This piece carries the front castor and the floating bumper of a floor-scrubbing robot, over wet floors; 1,000 a year. The datum is the castor's swivel axis at its mounting face, x rearward, in mm. Four M8 bolts sit at ±30.75, ±25.75, and the wheel pushes up with 720 N, up to 30 off the axis. The chassis that holds the piece lies 85 higher; its two ribs end at x 57, y ±190. The bumper is held by 6 mm shoulder screws at (8, ±160) and (−23, ±70). It must give 23 rearward, and 8 sideways over the first 15, and centre itself under its springs. Springs (y ±85) and buffers (y ±118) need M6 threads on a face at x −48, 15 below the datum. Switches M8 go at (−24, ±102), sensors M12 at (−2, ±130), 20 mm grommets at (2, ±104). Keys must pass at (−4, ±45) and (34, ±180).

One sheet can reach all these faces if it is bent twice, so I choose 4 mm S235, laser-cut, bent, and welded and coated with the frame. The rear flange rises 85 mm to the chassis and meets the ribs' ends. The front one drops 25 mm and takes the springs and buffers.

With the castor turned forward, 720 N act 78 mm from the rear bend: 56 N m. Across 392 mm of 4 mm sheet that is 54 MPa, and still only about 110 if half the width works.

The bumper's screws run in windows that open from a V with 60° flanks. The springs pull each screw forward into its V, which centres the bumper. Behind the V the window leaves 8 mm to either side as far as 15 mm back, and narrows to 5 mm at its end, 25 mm back. Two 11 mm holes a side let a key through to the screws above. The outline is broken by 0.3 mm, since hands meet it in service.

CAD program (CadQuery, mm):

```python
"""Nose plate. x points to the rear, z up; the origin lies on the floor under the middle of the wheel axle.

The brief's datum, the castor's swivel axis at its mounting face, is at (-398, 0, 100) here."""

import math
import cadquery as cq

SIDES = (-1, 1)
EDGE_BREAK = 0.3  # on cut edges that a hand meets
FLOOR = 189  # top of the chassis plate
BODY_BOLTS = [(x, s * y) for x, y in ((-402, 45), (-364, 180), (-160, 212)) for s in SIDES]
DRIVER_HOLE = 11  # lets a straight driver through to a screw
BUMPER_TRAVEL = 15
BUMPER_SLOT = 25
BUMPER_SWAY, BUMPER_VEE, BUMPER_SWAY_END = 8, 60, 5  # side travel; half angle of the V that centres a slide; side travel at the slots' rear end
BUMPER_SLIDES = [(x, s * y) for x, y in ((-390, 160), (-421, 70)) for s in SIDES]
SLIDE_D = 6
BUMPER_SPRING_Y = 85
BUFFER_Y = 118
BUMPER_SPRING_Z = 85
BUMPER_SENSOR_AT = (-422, 102)
PLATE = 4
BEND_R = 5
UNDER = FLOOR - PLATE
NOSE_Z, NOSE_WEB, NOSE_FRONT, NOSE_HALF = 100, -345, -446, 196
CASTOR_X = -398
CLIFF_AT = (-400, 130)
BUSHING = (20, 16)
NOSE_LEADS = (-396, 104)


def tan(angle):
    return math.tan(math.radians(angle))


def both_sides(x, y):
    return [(x, s * y) for s in SIDES]


def flange(x, z, way, width, reach):
    """A square bend and its leg. It starts at the sheet's edge, on the face that it folds toward, and ends reach above that face.

    way is 1 for a leg to the rear and up, -1 for one to the front and down."""
    r, outer, k = BEND_R, BEND_R + PLATE, math.sqrt(0.5)
    return (
        cq.Workplane(cq.Plane(origin=(x, 0, z), xDir=(way, 0, 0), normal=(0, -1, 0)))
        .moveTo(0, -PLATE)
        .threePointArc((outer * k, r - outer * k), (outer, r))
        .lineTo(outer, reach)
        .lineTo(r, reach)
        .lineTo(r, r)
        .threePointArc((r * k, r - r * k), (0, 0))
        .close()
        .extrude(width / 2, both=True)
    )


def slide_window():
    """It lets the bumper give to the rear, to either side and about the upright. The springs draw the slide into its V, which centres the bumper."""
    r, flank = SLIDE_D / 2 + 0.2, BUMPER_SWAY / tan(BUMPER_VEE)
    half = [(flank, BUMPER_SWAY), (BUMPER_TRAVEL, BUMPER_SWAY), (BUMPER_SLOT, BUMPER_SWAY_END)]
    points = [(0, 0), *half, *[(x, -y) for x, y in reversed(half)]]
    return (
        cq.Workplane("XY", origin=(r - SLIDE_D / 2, 0, NOSE_Z))
        .polyline(points)
        .close()
        .offset2D(r)
        .extrude(PLATE)
    )


def nose_plate_blank():
    front, rear = NOSE_FRONT + PLATE + BEND_R, NOSE_WEB - BEND_R
    corner_x = -395
    outline = [
        (rear, -NOSE_HALF), (rear, NOSE_HALF), (corner_x, NOSE_HALF), (front + 6, 140),
        (front, 140), (front, -140), (front + 6, -140), (corner_x, -NOSE_HALF),
    ]
    return (
        cq.Workplane("XY", origin=(0, 0, NOSE_Z))
        .polyline(outline)
        .close()
        .extrude(PLATE)
        .edges("|Z")
        .filter(lambda e: abs(e.Center().x - corner_x) < 0.01)
        .fillet(20)
        .union(flange(rear, NOSE_Z + PLATE, 1, 2 * NOSE_HALF, UNDER - NOSE_Z - PLATE))
        .union(flange(front, NOSE_Z, -1, 280, 25))
    )


def make_nose_plate():
    # the outline is broken on both faces of the sheet, the holes stay sharp
    nose = (
        nose_plate_blank()
        .edges("(not |Y) or >Z or <Z")
        .filter(lambda e: abs(e.Length() - PLATE) > 0.01)
        .chamfer(EDGE_BREAK)
    )
    castor_bolts = [
        (CASTOR_X + a * SWIVEL_CASTOR_PLATE_HX / 2, b * SWIVEL_CASTOR_PLATE_HY / 2)
        for a in SIDES
        for b in SIDES
    ]
    nose = (
        nose.copyWorkplane(cq.Workplane("XY", origin=(0, 0, NOSE_Z + PLATE)))
        .pushPoints(castor_bolts)
        .hole(9)
        .pushPoints(both_sides(*CLIFF_AT))
        .hole(12)
        .pushPoints(both_sides(*NOSE_LEADS))
        .hole(BUSHING[0])
        .pushPoints(both_sides(*BUMPER_SENSOR_AT))
        .hole(8)
        .pushPoints([(x, y) for x, y in BODY_BOLTS if x < NOSE_WEB])
        .hole(DRIVER_HOLE)
    )
    window = slide_window()
    for x, y in BUMPER_SLIDES:
        nose = nose.cut(window.translate((x, y, 0)))
    # bumper springs and buffers, in the front flange
    return nose.cut(
        cq.Workplane("YZ", origin=(NOSE_FRONT - 1, 0, 0))
        .pushPoints([(s * y, BUMPER_SPRING_Z) for s in SIDES for y in (BUMPER_SPRING_Y, BUFFER_Y)])
        .circle(3)
        .extrude(6)
    )


SWIVEL_CASTOR_PLATE_HX = 61.5  # bolt holes apart, along the plate's length
SWIVEL_CASTOR_PLATE_HY = 51.5  # bolt holes apart, along its width

result = make_nose_plate()
```
